Datum for this one is the latch's centre on the jamb's inner face. Design the plate that catches the spring latch of an outward-opening door.

The recess follows ANSI A115.2: 124 high and 32 wide, with two M5 flat-head screws 104.8 apart, and a tapped seat 2.5 deep. The jamb's front corner is 24.25 outdoors of the datum, and the recess runs out to it over a height of 86; there the jamb's front face is cut back 5.

The bolt is 16 high and stands 8.3 into the jamb. Its flat side is 4 outdoors of the datum; it reaches 9 indoors, with a bevel on that side. Beside the flat, from 4.2 to 8.2 outdoors, is a plunger that must stay pressed in while the door is shut. When the door closes, the plate has to push the bolt back smoothly.

A guard on the door passes over the front corner; 10 mm into the jamb, its inside is 33 outdoors of the datum. The door may be pulled with 400 N. Outdoors, 5,000 a year.

The seat depth gives the thickness: 2.5 mm, so that the plate lies flush. Stainless steel 304 takes the weather and the bolt's sliding without a coating that would wear off.

The bolt's hole is 17 x 28 and begins 5.2 outdoors, 1.2 beyond the bolt's flat, so the door latches without force. That edge also leaves 3 mm of the plunger resting on solid plate, which keeps it pressed in. A 400 N pull bears on 16 x 2.5 mm of edge, 10 MPa.

Toward the outside the plate bends round the jamb's corner through 60 degrees, with an inside radius of 10. The lip ends 9.7 into the jamb, past the bolt's 8.3, so the bevel meets a slope and not an edge. It stands 30.8 outdoors, about 2 inside the guard. Its corners are rounded to 3.

A progressive die pierces the plate and curves the lip. The screw holes are then countersunk, and tumbling takes off the burrs.

The model, in CadQuery:

```python
"""Strike. Its lip curves round the frame's corner, out past the bolt's tip."""

import math

import cadquery as cq

STRIKE_H = 124
STRIKE_W = 32
STRIKE_T = 2.5
STRIKE_PITCH = 104.8
STRIKE_LIP, STRIKE_LIP_H, STRIKE_BEND, STRIKE_R, STRIKE_FLARE, STRIKE_TIP = 31, 86, 18, 10, 60, 4  # curved lip
KEEP_W, KEEP_H, KEEP_PLAY = 17, 28, 1.2
BOLT_FLAT = 4
CLEAR = {3: 3.4, 4: 4.5, 5: 5.5, 6: 6.6, 8: 9}  # clearance holes to ISO 273
FLAT_HEAD = {4: 7.5, 5: 9.2}  # heads of DIN 965 screws


def keep(depth):
    """The bolt's hole."""
    return (
        cq.Workplane("YZ")
        .center(KEEP_W / 2 - BOLT_FLAT - KEEP_PLAY, 0)
        .rect(KEEP_W, KEEP_H)
        .extrude(depth)
        .edges("|X")
        .fillet(2)
    )


def curve(radius, angle, tip=0):
    """A point on the lip's bend, or past it by tip along the tangent."""
    a = math.radians(angle)
    return (
        STRIKE_T + STRIKE_R - radius * math.cos(a) + tip * math.sin(a),
        -STRIKE_BEND - radius * math.sin(a) - tip * math.cos(a),
    )


inner, outer = STRIKE_R, STRIKE_R + STRIKE_T
profile = (
    cq.Workplane("XY")
    .moveTo(0, STRIKE_W / 2)
    .lineTo(0, -STRIKE_BEND)
    .threePointArc(curve(outer, STRIKE_FLARE / 2), curve(outer, STRIKE_FLARE))
    .lineTo(*curve(outer, STRIKE_FLARE, STRIKE_TIP))
    .lineTo(*curve(inner, STRIKE_FLARE, STRIKE_TIP))
    .lineTo(*curve(inner, STRIKE_FLARE))
    .threePointArc(curve(inner, STRIKE_FLARE / 2), (STRIKE_T, -STRIKE_BEND))
    .lineTo(STRIKE_T, STRIKE_W / 2)
    .close()
    .extrude(STRIKE_H / 2, both=True)
)

lip = cq.Workplane("YZ").center(-STRIKE_LIP, 0).rect(2 * STRIKE_LIP, STRIKE_LIP_H).extrude(2 * STRIKE_R)
outline = (
    cq.Workplane("YZ")
    .rect(STRIKE_W, STRIKE_H)
    .extrude(2 * STRIKE_R)
    .edges("|X")
    .fillet(1.5)
    .union(lip)
    .cut(keep(2 * STRIKE_R))
)

part = profile.intersect(outline).edges("#Z").edges(">X").fillet(3)

result = (
    part.copyWorkplane(cq.Workplane("ZY"))
    .rarray(STRIKE_PITCH, 1, 2, 1)
    .cskHole(CLEAR[5], FLAT_HEAD[5], 90)
)
```
